- At each end of a robot carriage's travel, a square tube runs against a polyurethane buffer. This piece closes the tube and takes the blow.
- Tube: 120×120 mm, wall 5 mm, outer corner radius 12 mm, cut square.
- Buffer: round, 80 mm across, on the tube's axis.
- Blow: 470 kg at 1.5 m/s is 530 J. Over an assumed 60 mm of buffer stroke, the force peaks at 18 kN.
- Such a blow is rare. A slight dent is acceptable, a collapse is not.
- 80 a year; coolant mist.

A flat plate across the tube's end is enough, because the buffer is soft and spreads its force. It is cut by laser from S235, tumbled, welded on and painted.

Thickness follows from collapse. A plate held round its edge gives way at about 4π × (yield × t²/4). At 6 mm that is 4π × 235 × 36/4 = 26.6 kN, against 18 kN. At 5 mm it would be 18.5 kN, with no margin. The buffer's 80 mm face is kinder than the point load behind this formula.

The outline is 118×118 mm with 11 mm corners. It lies 1 mm inside the tube all round, which leaves a step for the weld and keeps the plate from standing proud.

CAD program (build123d, mm):

```python
"""Striker cap."""

import math
from build123d import *

X = Vector(1, 0, 0)
Y = Vector(0, 1, 0)


def facing(way, at=(0, 0, 0), x=None):
    """The plane through a point that looks a given way."""
    return Plane(at, x_dir=x or (Y if abs(way.X) > 0.9 else X), z_dir=way)


def outline(points):
    """A closed sketch through corners (u, v) or rounded corners (u, v, radius)."""
    with BuildSketch() as sketch:
        corners = [p[:2] for p in points]
        clockwise = sum(a[0] * b[1] - b[0] * a[1] for a, b in zip(corners, corners[1:] + corners[:1])) < 0
        Polygon(*(corners[::-1] if clockwise else corners), align=None)
        for p in points:
            if len(p) > 2:
                fillet(sketch.vertices().sort_by_distance((p[0], p[1], 0))[0], p[2])
    return sketch.sketch


def oblong(u0, u1, v0, v1, r=0):
    return outline([(u, v, r) if r else (u, v) for u, v in ((u0, v0), (u1, v0), (u1, v1), (u0, v1))])


def turned(profile, on=Plane.XY, mode=Mode.ADD):
    """Revolves corners (radius, height) about the normal of a plane."""
    section = Plane(on.origin, x_dir=on.x_dir, z_dir=-on.y_dir)
    return revolve(section * outline(profile), Axis(on.origin, on.z_dir), mode=mode)


def raised(sketch, z0, z1, on=Plane.XY, taper=0, mode=Mode.ADD):
    """Extrudes a sketch from one height over a plane to another."""
    return extrude(on.offset(z0) * sketch, abs(z1 - z0), dir=on.z_dir * math.copysign(1, z1 - z0), taper=taper, mode=mode)


def cutter(h):
    """The room that one hole takes, below z = 0."""
    r, over = h.d / 2, 0.5
    end = -h.depth - over * h.through
    if h.head[0]:
        mouth = [(h.head[0] / 2, over), (h.head[0] / 2, -h.head[1]), (r, -h.head[1])]
    elif h.kind in ("bore", "ream"):
        width, angle = h.lead
        mouth = [(r + width, over), (r + width, 0), (r, -width / math.tan(math.radians(angle)))]
    else:
        mouth = [(r, over)]
    floor = [(r, end), (0, end - h.cone)]
    if h.kind == "tap" and not h.through:
        core, deeper = (h.d - h.pitch) / 2, end - 3 * h.pitch
        floor = [(r, end), (core, end), (core, deeper), (0, deeper)]
    with BuildPart() as part:
        turned([(0, over), *mouth, *floor])
    return part.part


def drill(*groups):
    add([room.moved(Location(facing(h.way, p))) for h, room in zip(groups, map(cutter, groups)) for p in h.spots], mode=Mode.SUBTRACT)


def plate(sketch, thickness, *holes):
    with BuildPart() as part:
        raised(sketch, 0, thickness)
        drill(*holes)
    return part.part


STUB = (120, 120, 5, 12, 191)
CAP_T = 6


def cap_outline(size):
    w, h, _, r, _ = size
    return oblong(1 - w / 2, w / 2 - 1, 1 - h / 2, h / 2 - 1, r - 1)


result = plate(cap_outline(STUB), CAP_T)
```
